- The inner face of a plush puppy's hanging right ear, seen when a child lifts it.
- Sewn round its edge to a long-pile outer panel, about 95 mm high and 76 mm wide; that panel's edge ripples by about 1 mm in its lower half, like locks of hair.
- The ear is also sewn to the side of the head.
- Datum: the head's middle plane. The ear's seam plane stands 57 mm out, its top leaning in by 5 degrees and its front edge turned in by 15; the head's side reaches about 45 mm there.
- No filling goes into the ear. It should hang close to the head and feel thick.
- Handled and pulled by children; wiped clean.
- 50,000 a year.

With no filling, the ear's thickness has to come from its two panels. The lining is tan long-pile plush, cut flat to the outer panel's outline, with a pile of about 12 mm. Since the rippled edges match, they can be sewn without easing one to the other.

The head limits the depth. Between seam plane and head there are about 12 mm at the middle, and less higher up because the ear leans in. The pile is therefore drawn as a solid dome on the flat backing. It is 12 mm deep just below the middle and thins to about 7 mm or less in the top quarter, where the head presses the pile down.

A flat lining of short-pile plush, 1.5 mm thick with its pile, would also fit, but the ear would feel thin when held. Shaping that sheet as a bowl does not cure it: with nothing behind it, the sheet folds flat in the hand and adds 1.5 mm, not 12. Long pile stands on its own backing and needs no filling. The stitches that hold the ear to the head must pass through the pile and catch the backing. Long pile mats when it is wiped, and is brushed up again once dry, like the outer panel's.

The part in CadQuery (millimetres):

```python
"""Ear lining right, in the ear's own axes, before it is leaned and turned.

x = 0 is the ear's seam plane, not the head's middle plane; +x (the puppy's left) points to the head, -y forward, z up.
"""

import math
import cadquery as cq

EAR = (((3, -5, 18, 38, 38, 2.3, 2.6, 0), (-2, 16, 14, 29, 36, 2.3, 2.6, 0)), (0, 4, 0), (17, 37, 47), 46)
LOCK_ROOT, LOCK_DEPTH = (-4, 95), 0.025  # the ears' long pile as locks that fan out from above
LINING_DEPTHS = (12, 6.6)
LINING = (tuple((y, z, deep, *rest) for deep, (y, z, _, *rest) in zip(LINING_DEPTHS, EAR[0])), EAR[1], (LINING_DEPTHS[0], *EAR[2][1:]), EAR[3])


def fullness(form, x, y, z):
    """Under 1 inside the form, over 1 outside."""
    total = 0
    for cy, cz, wide, long, high, n, m, tilt in form[0]:
        sin, cos = math.sin(math.radians(tilt)), math.cos(math.radians(tilt))
        v, w = (y - cy) * cos + (z - cz) * sin, (z - cz) * cos - (y - cy) * sin
        total += ((abs(v / long) ** n + abs(w / high) ** n) ** (m / n) + abs(x / wide) ** m + 1e-9) ** (-10 / m)
    locks = LOCK_DEPTH * min(1, max(0, 50 - z) / 70) * math.cos(form[3] * math.atan2(y - LOCK_ROOT[0], LOCK_ROOT[1] - z))
    return total ** -0.1 * (1 + locks)


def on_fur(form, way):
    """The point of the fur that lies that way from the form's middle."""
    start, way, low, high = cq.Vector(0, *form[1][:2]), cq.Vector(*way).normalized(), 0, 160
    for _ in range(18):
        reach = (low + high) / 2
        point = start + way * reach
        low, high = (reach, high) if fullness(form, *point.toTuple()) < 1 else (low, reach)
    return point


def sections(form):
    """Rows of points over the form's left half, which run a little past its seam."""
    (wide, long, high), count = form[2], 49
    steps = [1.15 * (2 * i / (count - 1) - 1) for i in range(count)]
    return [[on_fur(form, ((1 - u * u - v * v) * wide, 2 * u * long, 2 * v * high)) for v in steps] for u in steps]


def pad(form):
    """The form's left half, lofted."""
    wires = [
        cq.Wire.assembleEdges([cq.Edge.makeSpline(row, parameters=list(range(len(row))))])
        for row in sections(form)
    ]
    surface = cq.Solid.makeLoft(wires).Faces()[0]
    block = cq.Solid.makeBox(100, 400, 400, cq.Vector(0, -200, -100))
    return min(block.split(surface).Solids(), key=lambda s: s.Volume())


# the long pile as far as it stands out; its flat backing lies at x = 0
result = cq.Workplane(obj=pad(LINING))
```
